A driverless truck creeps into its dock at 0.1 m/s. A bar round its front must give way by 30 mm when it touches something, and carry a glued contact strip 12 mm high and 7 mm thick on its outer face. Datum: truck midline x = 0, mast front y = 0, floor z = 0.

- Skirt behind it: (±328, -213), (±415, -148), (±415, 0), with corners of R16.35.
- Two sprung stays, 9.5 diameter with M5 threads in their ends, meet its back at x ±66, y -277, z 50. Together they push with 26 to 74 N.
- Guide bars 4.76 thick enter its ends at y -120, lying between x 419.5 and 424.3 on each side. Their tongues are 9.5 high.
- A scanner hood above has its underside at z 64 and its front at y -268, and the bar slides beneath it. Pushed home, the strip must still stand ahead of the hood.
- No screw head may stand under the contact strip.
- 150 a year.

The strip needs a flat face without steps from one side round to the other. Square tube gives that with only two bends and no joints; S235 bends well and takes the guide bars' welds. I use 15.9 mm tube with a 1.5 mm wall, which clears the scanner hood by 6 mm.

Its inner faces run 3 mm outside the skirt. The bend radius is 135 mm on the centre line. Pushed home by 30 mm, the bar then passes the skirt's corner at 1.2 mm; a radius of 145 would touch. The ends stop at y -120 and take the guide bars' tongues inside the tube.

At x ±66 the front wall has a 9.2 mm hole and the back wall a 5.5 mm one. The M5 screw's head passes the first wall and clamps the second, so nothing stands out under the strip, which bridges the two 9.2 mm holes.

The part in build123d (millimetres):

```python
"""Bumper. z = 0 is the tube's middle, 50 above the floor; x and y are the truck's."""

from functools import cache
from build123d import *

CLEAR = {3: 3.4, 4: 4.5, 5: 5.5, 6: 6.6, 8: 9, 10: 11, 12: 13.5}  # clearance holes for screws
SIDES = (1, -1)  # right, left
BASE = (Align.CENTER, Align.CENTER, Align.MIN)
CUT = Mode.SUBTRACT
RAIL_X = 415


def both_sides(half):
    """A path from the left rear round the front to the right rear, from its right half."""
    return [(-x, y) for x, y in half[::-1]] + half


def at(point, way=(0, 0, 1), across=None):
    """A place whose z axis points that way."""
    return Location(Plane(point, x_dir=across, z_dir=way))


def rounds(d, length, points, way=(0, 0, 1), mode=Mode.ADD):
    """Round bosses, or with mode=CUT holes, that start at the points."""
    with Locations(*[at(p, way) for p in points]):
        Cylinder(d / 2, length, align=BASE, mode=mode)


RIGHT = (1, 0, 0)
BACK = (0, 1, 0)
BUMPER_SCREW_Y = (-18, -50, -82)
STAY_X = 66
TUBE, TUBE_WALL, BUMPER_Y, BUMPER_R = 15.875, 1.5, -285, 135  # pushed home, its contact edge is still 2 ahead of the scanner hood
BUMPER_TRAVEL, BUMPER_GAP, BUMPER_ACCESS = 30, 3, 9.2  # it gives way against two springs, squarely or by 2 degrees about its far end
BUMPER_X, BUMPER_END = RAIL_X + BUMPER_GAP + TUBE / 2, BUMPER_SCREW_Y[-1] - BUMPER_TRAVEL - 8
BUMPER_HOLES = [((s * STAY_X, BUMPER_Y - TUBE / 2, 0), BACK) for s in SIDES]


def bumper_line(out, end):
    with BuildLine() as line:
        FilletPolyline(*both_sides([(BUMPER_X + out, BUMPER_Y - out), (BUMPER_X + out, end)]), radius=BUMPER_R + out)
    return line.wire()


@cache
def make_bumper():
    path = bumper_line(0, BUMPER_END)
    with BuildPart() as bumper:
        with BuildSketch(Plane(path @ 0, RIGHT, path % 0)):
            RectangleRounded(TUBE, TUBE, 2 * TUBE_WALL)
            RectangleRounded(TUBE - 2 * TUBE_WALL, TUBE - 2 * TUBE_WALL, TUBE_WALL, mode=CUT)
        sweep(path=path)
        for point, way in BUMPER_HOLES:  # each screw's head passes the first wall and clamps the second
            rounds(CLEAR[5], TUBE, [point], way, CUT)
            rounds(BUMPER_ACCESS, TUBE / 2, [point], way, CUT)
    return bumper.part


result = make_bumper()
```
